A welding robot's lower arm, cast in aluminium, is bolted to its shoulder reducer by three equal groups of bolts. The casting yields at about 200 N/mm², and the bolt heads would sink into it and lose their tension. One of these parts goes under each group.

Positions in a group, from the joint's axis and the group's centre line:

- two M10 on a 108 mm circle, at ±10°, 43 kN each, with 18 mm washers;
- four M8 on a 142 mm circle, at ±9° and ±22°, 27 kN each, with 15 mm washers.

The arm's seat is milled flat and will be cut to follow the part's outline. Workshop air, dust and spatter. Three per robot: 2,400 a year.

Under an M10 washer alone, 43 kN on 159 mm² would press the aluminium with 270 N/mm², past its yield. The force has to spread, so all six bolts of a group share one steel plate.

It is laser cut from 4 mm S355. The outline is a taut line round six circles, 10.5 mm in radius at the M10 and 9 mm at the M8, so every washer has 1.5 mm of steel beyond its edge. That leaves about 1,550 mm² on the casting. The group's 194 kN then presses with some 125 N/mm² on average.

The holes are 11 and 9 mm, ordinary clearance, because the joint holds by friction and the plate need not locate anything. It is painted against rust, but not on the bolt seats or the face toward the arm: paint there would creep and cost tension. The shape is symmetrical, so either face can be the painted one.

CAD program (build123d, mm):

```python
"""J2 load plate."""

import math
from typing import NamedTuple
from build123d import *

LEAD = 0.5  # lead-in of seats and spigots
REAM_OVER = 0.55  # a reamed hole is drilled so much deeper
LOAD_PLATE_T = 4  # steel under the output bolts, which would sink into cast aluminium
PIPE = 13.157  # 1/4 pipe thread of the grease and air ports
PITCH = {3: 0.5, 4: 0.7, 5: 0.8, 6: 1, 8: 1.25, 10: 1.5, 12: 1.75, PIPE: 1.337, 14: 1, 16: 1, 20: 1.5, 24: 1.5, 25: 1.5, 50: 1.5}
CLEARANCE = {3: 3.4, 4: 4.5, 5: 5.5, 6: 6.6, 8: 9, 10: 11, 12: 13.5}


def right(y, x=0, z=0):
    return Plane((x, y, z), (1, 0, 0), (0, -1, 0)).location


def polar(radius, angle, x=0, y=0):
    return x + radius * math.cos(math.radians(angle)), y + radius * math.sin(math.radians(angle))


def circle_of(at, pcd, angles, start=0):
    """Places on a pitch circle: so many at even steps, or at the angles listed."""
    angles = [k * 360 / angles for k in range(angles)] if isinstance(angles, int) else angles
    return [at * Pos(*polar(pcd / 2, start + a)) for a in angles]


def heading_at(a, p, b):
    """The direction at p of the arc through three points."""
    return ((b - p).normalized() * (p - a).length + (p - a).normalized() * (b - p).length).normalized()


def arcs_meet(a, s, b, t):
    """Where two tangent arcs meet that leave a along s and reach b along t, and their direction there."""
    along, bent = (b - a).dot(s + t), 2 * (1 - s.dot(t))
    reach = (b - a).length ** 2 / (along + math.sqrt(along ** 2 + bent * (b - a).length ** 2))
    return (a + b + (s - t) * reach) / 2, (b - a - (s + t) * reach).normalized()


def flowing(points, inset):
    """Tangent arcs through the points, two between each pair."""
    points = [Vector(p) for p in points]
    after = points[1:] + points[:1]
    ways = [heading_at(a, p, b) for a, p, b in zip(points[-1:] + points, points, after)]
    edges, inward = [], lambda p, way: p + Vector(-way.Y, way.X) * inset
    for a, b, s, t in zip(points, after, ways, ways[1:] + ways[:1]):
        joint, way = arcs_meet(a, s, b, t)
        edges += [Edge.make_tangent_arc(inward(a, s), s, inward(joint, way)), Edge.make_tangent_arc(inward(joint, way), way, inward(b, t))]
    return edges


def taut(circles, inset):
    """Arcs and tangents round the circles; a negative radius makes a hollow."""
    centres, radii = [Vector(u, v) for u, v, _ in circles], [r - inset for _, _, r in circles]
    if len(circles) == 1:
        return [Edge.make_circle(radii[0], Plane(centres[0]))]
    edges, pairs = [], list(zip(centres, radii, centres[1:] + centres[:1], radii[1:] + radii[:1]))
    normals = [math.degrees(math.atan2((b - a).Y, (b - a).X) - math.acos((r - s) / (b - a).length)) for a, r, b, s in pairs]
    for (a, r, b, s), come, go in zip(pairs, normals[-1:] + normals, normals):
        sweep = (go - come) % 360 - (360 if r < 0 else 0)
        arc = [a + Vector(*polar(r, come + sweep * f)) for f in (0, 0.5, 1)]
        edges += [Edge.make_three_point_arc(*arc), Edge.make_line(arc[2], b + Vector(*polar(s, go)))]
    return edges


def outline(shape, inset=0.0):
    """A face, drawn anticlockwise through points (u, v) or round circles (u, v, radius)."""
    return Face(Wire((flowing if len(shape[0]) == 2 else taut)(shape, inset)))


def section(steps):
    """The half section of a round piece, from (diameter, z), to revolve about Z."""
    return Face(Wire.make_polygon([(d / 2, 0, z) for d, z in steps]))


def round_body(at, steps):
    """A solid of revolution on a face, from its (diameter, z) steps."""
    return Solid.revolve(section([(0, steps[0][1]), *[s for s in steps if s[0]], (0, steps[-1][1])]), 360, Axis.Z).moved(at)


class Seat(NamedTuple):
    """A round seat or spot face, cut down to the floor `at`; `fit` seats are finished to H7 and get a lead-in at their mouth."""
    name: str
    at: Location
    d: float
    height: float
    fit: bool = False

    def solids(self):
        mouth = [(self.d, self.height - LEAD), (self.d + 2 * LEAD, self.height)] if self.fit else [(self.d, self.height)]
        return [round_body(self.at, [(self.d, 0), *mouth])]


class Flat(NamedTuple):
    """A face milled down to `at`, inside an outline."""
    name: str
    at: Location
    shape: list
    height: float

    def solids(self):
        return [Solid.extrude(outline(self.shape), (0, 0, self.height)).moved(self.at)]


class Holes(NamedTuple):
    """Holes that are drilled, tapped or reamed to a depth below each of their places."""
    name: str
    places: list
    d: float
    depth: float
    kind: str = "drill"
    point: float = 140

    def drill(self):
        """Size and depth of the drilling."""
        if self.kind == "tap":
            return round(round((self.d - PITCH[self.d]) * 20) / 20, 2), self.depth + 2 * PITCH[self.d]
        return (self.d - 0.2, self.depth + REAM_OVER) if self.kind == "ream" else (self.d, self.depth)

    def solids(self):
        d, depth = self.drill()
        steps = [(0, -depth - d / 2 * math.tan(math.radians(90 - self.point / 2))), (d, -depth), *([(d, -self.depth), (self.d, -self.depth)] if d != self.d else []), (self.d, 0)]
        return [round_body(at, steps) for at in self.places]


class Screws(NamedTuple):
    """A set of screws: their places are the seats of the heads, and they clamp `grip` before their thread begins."""
    d: int
    length: int
    grip: float
    places: list
    head: str = "ISO4762"
    grade: str = ""

    def mouths(self):
        return [at * Pos(0, 0, -self.grip) for at in self.places]

    def tapped(self, name):
        return Holes(name, self.mouths(), self.d, self.length - self.grip + 1.5 * PITCH[self.d] + 0.2, "tap")

    def cleared(self, name):
        return Holes(name, self.places, CLEARANCE[self.d], self.grip + 0.5)

    def spot_faces(self, name, d, height):
        return [Seat(name, at, d, height) for at in self.places]

    def on_washers(self, t):
        """The same set with a washer under each head."""
        return self._replace(grip=self.grip + t, places=[at * Pos(0, 0, t) for at in self.places])

    def seen_from(self, at):
        """The same set in the coordinates of a piece that stands at `at`."""
        return self._replace(places=[at.inverse() * p for p in self.places])

    def points(self, at):
        return [(p.position.X, p.position.Y) for p in self.seen_from(at).places]


def machine(cuts):
    """Takes the features off the part that is being built."""
    for flat in [cut for cut in cuts if isinstance(cut, Flat)]:
        add(flat.solids(), mode=Mode.SUBTRACT)
    for kind in (Seat, Holes):
        if tools := [solid for cut in cuts if isinstance(cut, kind) for solid in cut.solids()]:
            add(tools, mode=Mode.SUBTRACT)


J2_OUTPUT_Y = -27
ARM_FLOOR = -70
BOLT_GROUPS, J2_BOLT_Y, J2_PCD, J2_ANGLES, J2_RIM_PCD, J2_RIM_ANGLES = (92, 212, 332), ARM_FLOOR + 3, 108, (-10, 10), 142, (-22, -9, 9, 22)
J2_OUTPUT_SCREWS = Screws(10, 55, J2_OUTPUT_Y - J2_BOLT_Y, circle_of(right(J2_BOLT_Y), J2_PCD, [g + a for g in BOLT_GROUPS for a in J2_ANGLES]), grade="10.9")
J2_RIM_SCREWS = Screws(8, 55, J2_OUTPUT_Y - J2_BOLT_Y, circle_of(right(J2_BOLT_Y), J2_RIM_PCD, [g + a for g in BOLT_GROUPS for a in J2_RIM_ANGLES]), grade="10.9")
J2_LOAD_SHAPE = [(*polar(J2_PCD / 2, J2_ANGLES[0]), 10.5), *[(*polar(J2_RIM_PCD / 2, a), 9) for a in J2_RIM_ANGLES], (*polar(J2_PCD / 2, J2_ANGLES[1]), 10.5)]


def pierced(blank, *holes):
    """A flat with its holes, given as (points, diameter) or as faces."""
    with BuildSketch() as flat:
        add(blank)
        for hole in holes:
            if isinstance(hole, Face):
                add(hole, mode=Mode.SUBTRACT)
            else:
                with Locations(hole[0]):
                    Circle(hole[1] / 2, mode=Mode.SUBTRACT)
    return flat.sketch.face()


def j2_load_plate_flat():
    return pierced(outline(J2_LOAD_SHAPE), ([polar(J2_PCD / 2, a) for a in J2_ANGLES], CLEARANCE[J2_OUTPUT_SCREWS.d]), ([polar(J2_RIM_PCD / 2, a) for a in J2_RIM_ANGLES], CLEARANCE[J2_RIM_SCREWS.d]))


flat = j2_load_plate_flat()
t = LOAD_PLATE_T
cuts = ()

with BuildPart() as piece:
    extrude(flat, t, dir=(0, 0, 1))
    machine(cuts)

result = piece.part
```
